This part holds one end of four stored tables, two on each side of an upright. Heights are from the floor, distances from the upright's centre line.

The upright is 102 mm wide and 19 mm thick. Its inner face has 2.8 mm pilots, 15 mm deep, at 298 and 324 mm, 32 mm each side. Each table rests on the lower edge of its top, which is 17 mm thick with 5 mm rounded edges. The edges must sit at 328 mm, centred 59.5 and 130 mm out on both sides. The outer tables lean inward by 3 degrees. Table legs hang 27 mm inboard of the upright's face and must pass freely.

Tables must not slide off when the stand is carried, yet must lift straight out. Each puts 22 N on this part; someone pressing on an outer table can bring that place to 120 N. We need 1,200 a year.

A bar on edge across the upright serves both sides with one piece. It is 336 x 62 x 19 mm oak, routed with the grain lengthwise, and leaves 8 mm to the legs.

Four notches hold the tops. They are 22 mm wide, which gives a 17 mm top room to lean 3 degrees, and 14 mm deep, so a table must be lifted to leave. The mouths are rounded 4 mm to guide the edge in. Beyond the outer notch 27 mm of wood remains, because a short horn would split off along the grain.

With 120 N at the outer notch, the lever to the upright's edge is 79 mm. The 48 mm left under the inner notch sees 120 x 79 / 7,300 mm³ = 1.3 MPa. The screws work harder: 120 N x 130 mm, shared by four screws 34.5 mm from their centre, is about 113 N each in shear, on top of 30 N each from the load itself. Their heads are sunk 3 mm, clear of the passing legs.

The part in CadQuery (millimetres):

```python
"""Arm. A notch for each top; inner face up.

x = 0 is the upright's centre line; y = 0 is the arm's upper edge, 342 mm above the floor.
"""

from math import cos, radians, sin
import cadquery as cq

TOP_W = 368
TOP_T = 17
LEG_W = 35
CLEAT_DOWN = 14
BOARD_T = 19
UPRIGHT_W = 102
ARM_L = 336
ARM_H = 62
ARM_ROUND = 3
NOTCH_W, NOTCH_DEEP, NOTCH_ROUND, NOTCH_MOUTH = 22, 14, 6, 4
ARM_PITCH = (64, 26)
LEAN = 3  # the outer tables lean on the inner ones
ARM_SCREW = dict(d=4, length=30, clear=4.5, pilot=2.8, bore=10, recess=3)
SIDES = (-1, 1)
ARM_HOLES = [(s * ARM_PITCH[0] / 2, (t * ARM_PITCH[1] - ARM_H) / 2) for s in SIDES for t in SIDES]
INNER_Y = (UPRIGHT_W + TOP_T) / 2  # the middle of each top's lower edge
OUTER_Y = INNER_Y + TOP_T / 2 + (LEG_W + TOP_T / 2) * cos(radians(LEAN)) + (TOP_W - CLEAT_DOWN) * sin(radians(LEAN))
NOTCH = [(NOTCH_W / 2, 0, NOTCH_MOUTH), (NOTCH_W / 2, -NOTCH_DEEP, NOTCH_ROUND), (-NOTCH_W / 2, -NOTCH_DEEP, NOTCH_ROUND), (-NOTCH_W / 2, 0, NOTCH_MOUTH)]
ARM_CORNERS = [(ARM_L / 2, -ARM_H, 20), (ARM_L / 2, 0, 12), *[(at + x, y, r) for at in (OUTER_Y, INNER_Y) for x, y, r in NOTCH]]


def symmetric(half, thickness):
    """A board from the corners of its outline's right half."""
    corners = half + [(-x, y, r) for x, y, r in reversed(half) if x]
    board = cq.Workplane("XY").polyline([(x, y) for x, y, _ in corners]).close().extrude(thickness)
    for x, y, r in corners:
        if r:
            board = board.edges(cq.selectors.NearestToPointSelector((x, y, thickness / 2))).fillet(r)
    return board


def screw_hole(screw, through):
    """Counterbore, countersink and clearance hole for a wood screw."""
    apex = -screw["recess"] - screw["d"]
    clear, bore = screw["clear"] / 2, screw["bore"] / 2
    return (
        cq.Workplane("XZ")
        .polyline([(0, 1), (0, -through), (clear, -through), (clear, apex + clear), (bore, apex + bore), (bore, 1)])
        .close()
        .revolve(360, (0, 0, 0), (0, 1, 0))
    )


arm = symmetric(ARM_CORNERS, BOARD_T)
# The edges round both broad faces.
arm = arm.faces("|Z").edges().fillet(ARM_ROUND)
hole = screw_hole(ARM_SCREW, BOARD_T)
for x, y in ARM_HOLES:
    arm = arm.cut(hole.translate((x, y, BOARD_T)))

result = arm
```
